One of two legs under a gantry loader's beam, this post also carries the control cabinet and the air units on its rear face. It stands on a foot plate and ends under a cap plate 1,860 mm higher, both welded on; measured from the foot plate and the post's middle line, with left and right as seen from the front, the cabinet takes M6 screws at 70 mm to either side, 650 and 1,505 up, its earth an M4 at 10 right, 650 up, and the air units M5 screws at 77 and 53 left and 28 and 52 right, 1,780 up. The beam puts 4 kN down on it and 1.3 kN sideways, acting 0.5 m above the cap, under which the top may move by 1 mm; 120 are built a year.

Stiffness sets the section, not strength. The side load can come along the beam or across it, so a square tube suits: 200 x 200 x 6 in S235, sawn to 1,860 mm. Its second moment is about 28 million mm⁴. The force bends the top by 0.47 mm and its offset adds 0.19, so about 0.66 mm in all. A 150 mm tube with the same wall would move 1.6 mm and miss the limit. Stress at the foot is only about 11 MPa from 3.1 kN·m.

The 6 mm wall also takes the threads directly: four M6, one M4 and four M5, all tapped through the rear face. The M6 threads are as deep as they are wide, so the tube needs no inserts or welded nuts. All nine holes lie in one face, and the tube is drilled without turning it.

The part in CadQuery (millimetres):

```python
"""Cabinet column."""

import cadquery as cq


def both(offset, middle=0):
    return [middle - offset, middle + offset]


def on(seats, places):
    """Places of a piece, seen from the piece or link that it sits on."""
    return [(a + x, b + z) for a, b in seats for x, z in places]


# Places are (x, z) on the rear face
BEAM_Z = 2000
COLUMN, COLUMN_WALL, TUBE_R = 200, 6, 12
FOOT_T = 20
FOOT_Z = 90
CAP_T = 15
CAP_Z = BEAM_Z - 2 * CAP_T
COLUMN_Z = FOOT_Z + FOOT_T
CABINET_AT = (0, 730 - COLUMN_Z)
CABINET_H = 915
CABINET_SCREWS = [(x, z) for x in both(70) for z in (30, CABINET_H - 30)]
EARTH_LUG = (10, 30)  # frame
REGULATOR_AT, DUMP_VALVE_AT = ((x, 1840 - COLUMN_Z) for x in (-65, 40))
REGULATOR_SCREWS = [(x, 50) for x in both(12)]


def holes(places, diameter, depth):
    return (
        cq.Workplane("XZ", origin=(0, COLUMN / 2, 0))
        .pushPoints(places)
        .circle(diameter / 2)
        .extrude(depth)
    )


def make_column():
    height = CAP_Z - COLUMN_Z
    bore = COLUMN - 2 * COLUMN_WALL
    inside = (
        cq.Workplane("XY")
        .rect(bore, bore)
        .extrude(height)
        .edges("|Z")
        .fillet(TUBE_R - COLUMN_WALL)
    )
    return (
        cq.Workplane("XY")
        .rect(COLUMN, COLUMN)
        .extrude(height)
        .edges("|Z")
        .fillet(TUBE_R)
        .cut(inside)
    )


result = (
    make_column()
    .cut(holes(on([CABINET_AT], CABINET_SCREWS), 6, COLUMN_WALL))
    .cut(holes(on([CABINET_AT], [EARTH_LUG]), 4, COLUMN_WALL))
    .cut(holes(on([REGULATOR_AT, DUMP_VALVE_AT], REGULATOR_SCREWS), 5, COLUMN_WALL))
)
```
